When a hose reel turns, the body of its rotary coupling has to stand still, though nothing else holds it. Take the outer face of the reel's right bush as datum. Two M4 screws, 30 mm apart and 19 mm below the axis, already hold the bush and can hold this piece too. The axle stands 3 mm out of the bush and is 20 mm across. The coupling's body is 30 mm across and starts 13 mm out; its 14 mm hose neck points straight down, 36 mm out, and ends 38 mm below the axis. Seal drag is taken as 1 N m. The coupling must not be forced out of line, and disinfectant drips on it. Fifty a year.

The neck is the natural thing to hold. An angle of 2 mm stainless lies on the bush under its two screws and reaches out below the coupling, where a 15 mm hole goes round the 14 mm neck. The half millimetre all round lets the coupling follow the axle, so the stay doesn't force it out of line.

The leg stands 32 to 34 mm below the axis, so the neck reaches through it by 4 mm. At that lever, 1 N m of drag is about 30 N, which acts in the plane of a leg 44 mm wide and hardly stresses it.

The foot ends 13 mm below the axis, 3 mm clear of the axle. The leg is 50 mm long and leaves 6.5 mm beyond the hole. The piece is laser-cut and folded once. Stainless 304 needs no paint, which would wear off at the neck.

CAD program (FreeCAD, mm):

```python
"""Swivel stay. It lies on the right bush and goes loosely round the swivel's neck, so that the body stands still.

Its origin lies on the axle's axis, in the bush's outer face. On the machine y points up and z out of the bush, whatever the names UP and FRONT say.
"""

import math

import FreeCAD as App
import Part
from FreeCAD import Vector

FRONT = Vector(0, 1, 0)
UP = Vector(0, 0, 1)
CLEAR = {4: 4.5, 5: 5.5, 6: 6.6, 8: 9, 10: 11, 12: 13}  # ISO 273 clearance holes
SWIVEL_PORT_Z = 23
SWIVEL_NECK = 14
SWIVEL_GAP, SWIVEL_STAY_T, SWIVEL_STAY_DROP = 13, 2, 34  # the gap leaves the swivel's hexagon open to a spanner
BUSH_SCREWS = ((-15, -19), (15, -19))


def strip(x, back, top, front, thickness, radius):
    """The section of bent sheet at x: an L with its outer faces at y = back and z = 0; radius is inside the bend."""
    outer = radius + thickness
    centre = Vector(x, back + outer, outer)
    middle = Vector(0, -math.sqrt(0.5), -math.sqrt(0.5))

    a = Vector(x, back, top)
    b = Vector(x, back, outer)
    c = Vector(x, back + outer, 0)
    d = Vector(x, front, 0)
    e = Vector(x, front, thickness)
    f = Vector(x, back + outer, thickness)
    g = Vector(x, back + thickness, outer)
    h = Vector(x, back + thickness, top)
    edges = [
        Part.LineSegment(a, b).toShape(),
        Part.Arc(b, centre + middle * outer, c).toShape(),
        Part.LineSegment(c, d).toShape(),
        Part.LineSegment(d, e).toShape(),
        Part.LineSegment(e, f).toShape(),
        Part.Arc(f, centre + middle * radius, g).toShape(),
        Part.LineSegment(g, h).toShape(),
        Part.LineSegment(h, a).toShape(),
    ]
    return Part.Face(Part.Wire(edges))


port = SWIVEL_GAP + SWIVEL_PORT_Z
half_width = BUSH_SCREWS[1][0] + 7
section = strip(-half_width, -SWIVEL_STAY_DROP, port + SWIVEL_NECK, BUSH_SCREWS[0][1] + 6, SWIVEL_STAY_T, SWIVEL_STAY_T)
stay = section.extrude(Vector(2 * half_width, 0, 0))

for x, y in BUSH_SCREWS:
    stay = stay.cut(Part.makeCylinder(CLEAR[4] / 2, SWIVEL_STAY_T + 2, Vector(x, y, -1), UP))
stay = stay.cut(Part.makeCylinder(SWIVEL_NECK / 2 + 0.5, SWIVEL_STAY_T + 2, Vector(0, -SWIVEL_STAY_DROP - 1, port), FRONT))

result = stay
Part.show(result)
```
